This piece bridges 310 mm between a robot's forearm joint and the head that carries its wrist. Datum: the forearm's turning axis and the rear face, x forward (mm).
- Rear neighbour: flange 122 × 118 with a spigot 80 × 3, four tapped M5 at 90 wide × 86 high, a 6 dowel 48 above the axis.
- Front neighbour at x 310: spigot 80 × 3, four M5 screws coming from the front at 101 wide × 44 high, a 6 dowel 50 to the left.
- Inside: a cable bundle 17 thick lies in two loose turns; 75 clear.
- Outside: users clip hoses on with pairs of M4, 34 apart, twice on top and once below.
- Load at the front face: 170 N down and 60 N m bending; 74 N m twist.
- It turns inside a fork: stay within 76 of the axis.
- Dry hall, 400 a year.

A closed tube resists twist best, and it hides the cables. I cast it in A356 around a sand core, with 4 mm walls, and mill both ends. The section narrows from the rear flange to a waist 94 wide and 88 high, then widens again for the front screws.

At the waist, 95 mm behind the front face, bending is 60 + 170 × 0.095 = 76 N m. The section's second moment is 1.33 × 10⁶ mm⁴, so the stress is 76,000 × 44 / 1.33 × 10⁶ = 2.5 MPa. Strength doesn't decide the wall.

The rear screws go in from outside. Four grooves along the corners lead a key to their seats on a 12 mm lug, and keep the flange's outline within the fork. At the front, the threads are in bosses inside the tube. Both ends have an 80 mm pilot bore, 4 mm deep, and a dowel hole that fixes the angle. Three flat pads carry the M4 pairs, with bosses behind them for thread depth.

CAD program (build123d, mm):

```python
"""Forearm extension. x runs forward along the turning axis, with the rear face at x = 110 and the front face at x = 420; y is to the left, z up."""

from functools import cache
from typing import NamedTuple
from build123d import *

STOCK = 2  # on cast faces that are machined
LEAD_IN = 0.5  # chamfer at the mouths of the two pilot bores
PITCH = {2.5: 0.45, 3: 0.5, 4: 0.7, 5: 0.8, 6: 1, 8: 1.25, 10: 1.5, 12: 1, 24: 1.5, 36: 1.5}
CLEARANCE = {2.5: 2.9, 3: 3.4, 4: 4.5, 5: 5.5, 6: 6.6, 8: 9, 10: 11}
EXTENSION_REAR, EXTENSION_FRONT, LUG, FOREARM_PILOT, FOREARM_WALL = 110, 420, 12, 80, 4
J4_FLANGE, J4_FLANGE_CORNER, REAR_BOLTS, FRONT_BOLTS = (122, 118), 30, (90, 86), (101, 44)
REAR_DOWEL, FRONT_DOWEL = (0, 48), (50, 0)  # y, z
EXTENSION_ROWS = [  # x; half width, top, bottom, corner radius
    (106, 60, 58, -58, 33), (150, 58, 55, -56, 32), (220, 53, 48, -50, 29), (290, 48, 45, -45, 26), (325, 47, 44, -44, 26),
    (360, 51, 46, -48, 29), (395, 57, 52, -56, 34), (424, 59, 54, -58, 36)]
PAD_AT, PAD_SPAN = [(185, 54), (392, 53), (235, -50.5)], 34  # x, z of the pads for clipping outside lines on
X, Y, Z = Vector(1, 0, 0), Vector(0, 1, 0), Vector(0, 0, 1)
ON_FLOOR = (Align.CENTER, Align.CENTER, Align.MIN)


def facing(way, at=(0, 0, 0), along=None):
    """A place whose z points the given way."""
    return Location(Plane(at, x_dir=along or (Y if abs(way.X) > 0.9 else X), z_dir=way))


def corners_of(place, wide, high):
    return [place * Pos(u * wide / 2, v * high / 2) for u in (1, -1) for v in (1, -1)]


def raised(places, by):
    return [place * Pos(0, 0, by) for place in places]


class Cut(NamedTuple):
    """A machined feature. Each place lies on the face that it starts from, with z toward the tool; size is a diameter or an outline."""
    kind: str
    places: list
    size: object
    depth: float = 0
    above: float = STOCK + 1
    island: float = 0
    lead: float = LEAD_IN


def faced(place, outline, above=STOCK + 1):
    return Cut("face", [place], outline, 0, above)


def pocketed(place, outline, depth, above=STOCK + 1):
    return Cut("pocket", [place], outline, depth, above)


def screw_seat(place, flat, high, depth, r, side=0):
    """A notch that is milled from the side, for a screw's head to bear on its wall. The place lies on that wall, with y along the screw;
    the notch may run on to one side."""
    return pocketed(place, rounded(flat + 2 * r + abs(side), high, r, (side / 2, high / 2)), depth, 0.5)


def seated(place, d, depth):
    """A finely bored seat with its lead-in."""
    return Cut("seat", [place], d, depth, 0.1)


def drilled(places, d, depth, above=0.1):
    return Cut("drill", places, d, depth, above)


def cleared(places, m, depth, above=0.1):
    return drilled(places, CLEARANCE[m], depth, above)


def reamed(places, d, depth):
    return Cut("ream", places, d, depth, 0.1)


def tapped(places, m, depth, above=0.1):
    return Cut("tap", places, m, depth, above)


def core_size(m):
    return round((m - PITCH[m]) * 20 + 0.01) / 20


def pilot_depth(cut):
    """How deep the drill goes; it passes a tap by two pitches."""
    return cut.depth + (2 * PITCH[cut.size] if cut.kind == "tap" else 0)


def removed_by(cut):
    """What a feature takes away, about its own origin."""
    def rod(d, low, high):
        return Solid.make_cylinder(d / 2, high - low, Plane.XY.offset(low))

    if cut.kind in ("face", "pocket", "recess", "contour"):
        face = cut.size.face()
        if cut.kind == "contour":
            face = Face(Wire.make_rect(400, 400), [face.outer_wire()])
        return Solid.extrude(Pos(0, 0, -cut.depth) * face, Z * (cut.depth + cut.above))
    if cut.kind == "back":
        return rod(cut.size, -cut.above, 0)
    shape = rod(cut.size, -cut.depth, cut.above)
    if cut.kind == "tap":
        return shape + rod(core_size(cut.size), -pilot_depth(cut), 0)
    if cut.kind in ("seat", "sink"):
        return shape + Solid.make_cone(cut.size / 2, cut.size / 2 + cut.lead + 0.1, cut.lead + 0.1, Plane.XY.offset(-cut.lead))
    return shape - rod(cut.island, -cut.depth - 1, cut.above + 1) if cut.island else shape


def machine(work):
    """Cuts the features, one after the other, from the part that is being built."""
    for cut in work:
        shape = removed_by(cut)
        add([place * shape for place in cut.places], mode=Mode.SUBTRACT)


def posts(places, d, low, high, mode=Mode.ADD):
    """Round bosses or holes along each place's z."""
    with Locations(*raised(places, low)):
        Cylinder(d / 2, high - low, align=ON_FLOOR, mode=mode)


def slab(outline, place, low, high, mode=Mode.ADD, taper=0):
    """An outline extruded along a place's z."""
    extrude(place * Pos(0, 0, low) * outline, high - low, dir=Plane(place).z_dir, taper=taper, mode=mode)


def rounded(wide, high, r=0, at=(0, 0)):
    with BuildSketch() as outline:
        with Locations(at):
            RectangleRounded(wide, high, r) if r else Rectangle(wide, high)
    return outline.sketch


def eased(rows, count):
    """Rows at even steps, on curves that pass through the given ones without overshoot."""
    rates = [[(v - u) / (b[0] - a[0]) for u, v in zip(a, b)] for a, b in zip(rows, rows[1:])]
    slopes = [rates[0], *([2 * p * q / (p + q) if p * q > 0 else 0 for p, q in zip(a, b)] for a, b in zip(rates, rates[1:])), rates[-1]]
    for i in range(count):
        s = rows[0][0] + (rows[-1][0] - rows[0][0]) * i / (count - 1)
        k = min(sum(row[0] <= s for row in rows), len(rows) - 1) - 1
        h = rows[k + 1][0] - rows[k][0]
        t = (s - rows[k][0]) / h
        yield [(1 + 2 * t) * (1 - t)**2 * a + t * (1 - t)**2 * h * p + t * t * (3 - 2 * t) * b + t * t * (t - 1) * h * q
               for a, b, p, q in zip(rows[k], rows[k + 1], slopes[k], slopes[k + 1])]


def rounded_loft(rows):
    """The forearm's tube: each section is a rounded rectangle."""
    return Solid.make_loft([facing(X, (x, 0, 0)) * rounded(2 * half, top - low, r, (0, (top + low) / 2)).wire() for x, half, top, low, r in eased(rows, 14)])


def casting(skin, room):
    with BuildPart() as raw:
        add(skin)
        add(room, mode=Mode.SUBTRACT)
    return raw.part


EXTENSION_BACK, HEAD_JOINT = facing(-X, (EXTENSION_REAR, 0, 0)), facing(X, (EXTENSION_FRONT, 0, 0))
PADS = [facing(Z if z > 0 else -Z, (x, 0, z)) for x, z in PAD_AT]
PAD_HOLES = [pad * Pos(0, side * PAD_SPAN / 2) for pad in PADS for side in (1, -1)]


def screw_grooves(grown):
    """The four grooves along the extension's corners that lead to its screws."""
    for u in (1, -1):
        for v in (1, -1):
            at = (u * (REAR_BOLTS[0] / 2 + 13), v * (REAR_BOLTS[1] / 2 + 13))
            slab(rounded(41 + 2 * grown, 41 + 2 * grown, 6 + grown, at), facing(X), EXTENSION_REAR + LUG - 4 * grown, 340, Mode.SUBTRACT)


@cache
def extension_skin():
    with BuildPart() as skin:
        add(rounded_loft(EXTENSION_ROWS))
        screw_grooves(0)
        slab(rounded(*J4_FLANGE, J4_FLANGE_CORNER), facing(X), EXTENSION_REAR - 5, EXTENSION_REAR + LUG + STOCK)
        slab(rounded(200, 200), facing(X), EXTENSION_REAR - STOCK, EXTENSION_FRONT + STOCK, Mode.INTERSECT)
        for pad in PADS:
            slab(rounded(16, 50, 7), pad, -5, 0)
    return skin.part


@cache
def extension_room():
    w = FOREARM_WALL
    with BuildPart() as room:
        add(rounded_loft([(x, half - w, top - w, low + w, r - w) for x, half, top, low, r in EXTENSION_ROWS]))
        screw_grooves(w)
        slab(rounded(200, 200), facing(X), EXTENSION_REAR + 10, EXTENSION_FRONT - 8, Mode.INTERSECT)
        posts(corners_of(HEAD_JOINT, *FRONT_BOLTS), 13, -21, 0, Mode.SUBTRACT)
        posts(PAD_HOLES, 12, -11.5, 0, Mode.SUBTRACT)
        posts([EXTENSION_BACK, HEAD_JOINT], FOREARM_PILOT - 2 * STOCK, -11, 20)
    return room.part


def extension_work():
    half = J4_FLANGE[0] / 2
    seats = [screw_seat(facing(u * Y, (EXTENSION_REAR + LUG, u * half, v * REAR_BOLTS[1] / 2), along=u * Z), 9, 8, half - REAR_BOLTS[0] / 2 + 5, 2.5, 12 * u * v)
             for u in (1, -1) for v in (1, -1)]
    return [faced(EXTENSION_BACK, rounded(130, 130)), seated(EXTENSION_BACK, FOREARM_PILOT, 4), cleared(corners_of(EXTENSION_BACK, *REAR_BOLTS), 5, LUG + STOCK + 1),
            reamed([facing(-X, (EXTENSION_REAR, *REAR_DOWEL))], 6, 6), reamed([HEAD_JOINT * Pos(*FRONT_DOWEL)], 6, 6), *seats,
            faced(HEAD_JOINT, rounded(130, 130)), seated(HEAD_JOINT, FOREARM_PILOT, 4), tapped(corners_of(HEAD_JOINT, *FRONT_BOLTS), 5, 14.5)]


def pad_work():
    return [tapped(PAD_HOLES, 4, 6)]


blank = casting(extension_skin(), extension_room())
work = extension_work() + pad_work()

with BuildPart() as piece:
    add(blank)
    machine(work)

result = piece.part
```
